Three small thrusters stand on a vehicle's deck and blow down through it; each needs a piece under the deck that passes its pull into the structure. The datum is the nozzle's axis at the deck's underside. The nozzle is 20 mm across and ends 8 mm below the deck, in a 36 mm clearance hole. The thruster has three M5 threads that open downward, on a 50 mm circle at 90°, 210° and 330°. The deck has M5 inserts at x = −43 and 87, y = −86 and 34. Thrust is 105 N upward, in pulses. A landing foot begins at x = 122 and the deck ends at y = 74. Three are needed a year.

The thruster tries to lift off the deck, and its three screws pull this plate up against the underside with 35 N each. Four more screws tie it to the deck's inserts. That load is small, so 3 mm of 6061-T6 sheet is ample, and the nozzle still stands 5 mm proud of it and keeps the jet off its face.

The outline is 150 × 140 mm with 6 mm corners, 10 mm outside the insert screws. It is therefore off-centre from the nozzle and stays clear of the foot and the deck's edge. A 22 mm hole leaves 1 mm round the nozzle and covers most of the deck's larger opening. It is a flat laser blank with seven 5.5 mm screw holes and no bends.

CAD program (build123d, mm):

```python
"""Thrust plate. z = 0 is its lower face, 3 mm below the deck's underside; z points up."""

import math
from build123d import *

M3, M4, M5, M6, M8, M10 = (3, 0.5), (4, 0.7), (5, 0.8), (6, 1), (8, 1.25), (10, 1.5)
CLEAR = {M3: 3.4, M4: 4.5, M5: 5.5, M6: 6.6, M8: 9, M10: 11}
DESCENT_PCD = 50
DESCENT_TIP_D = 20
PLATE = (150, 140, 3)
PLATE_AT = (22, -26)
PLATE_MARGIN = 10


def polar(angle, r=1.0, z=0.0):
    return (r * math.cos(math.radians(angle)), r * math.sin(math.radians(angle)), z)


def corners(x, y):
    return [(x, y), (-x, y), (-x, -y), (x, -y)]


DESCENT_BOLTS = [polar(k, DESCENT_PCD / 2)[:2] for k in (90, 210, 330)]
PLATE_BOLTS = [(PLATE_AT[0] + du, PLATE_AT[1] + dv) for du, dv in corners(PLATE[0] / 2 - PLATE_MARGIN, PLATE[1] / 2 - PLATE_MARGIN)]

with BuildPart() as plate:
    with BuildSketch():
        with Locations(PLATE_AT):
            RectangleRounded(*PLATE[:2], 6)
        Circle(DESCENT_TIP_D / 2 + 1, mode=Mode.SUBTRACT)
        with Locations(*DESCENT_BOLTS, *PLATE_BOLTS):
            Circle(CLEAR[M5] / 2, mode=Mode.SUBTRACT)
    extrude(amount=PLATE[2])

result = plate.part
```
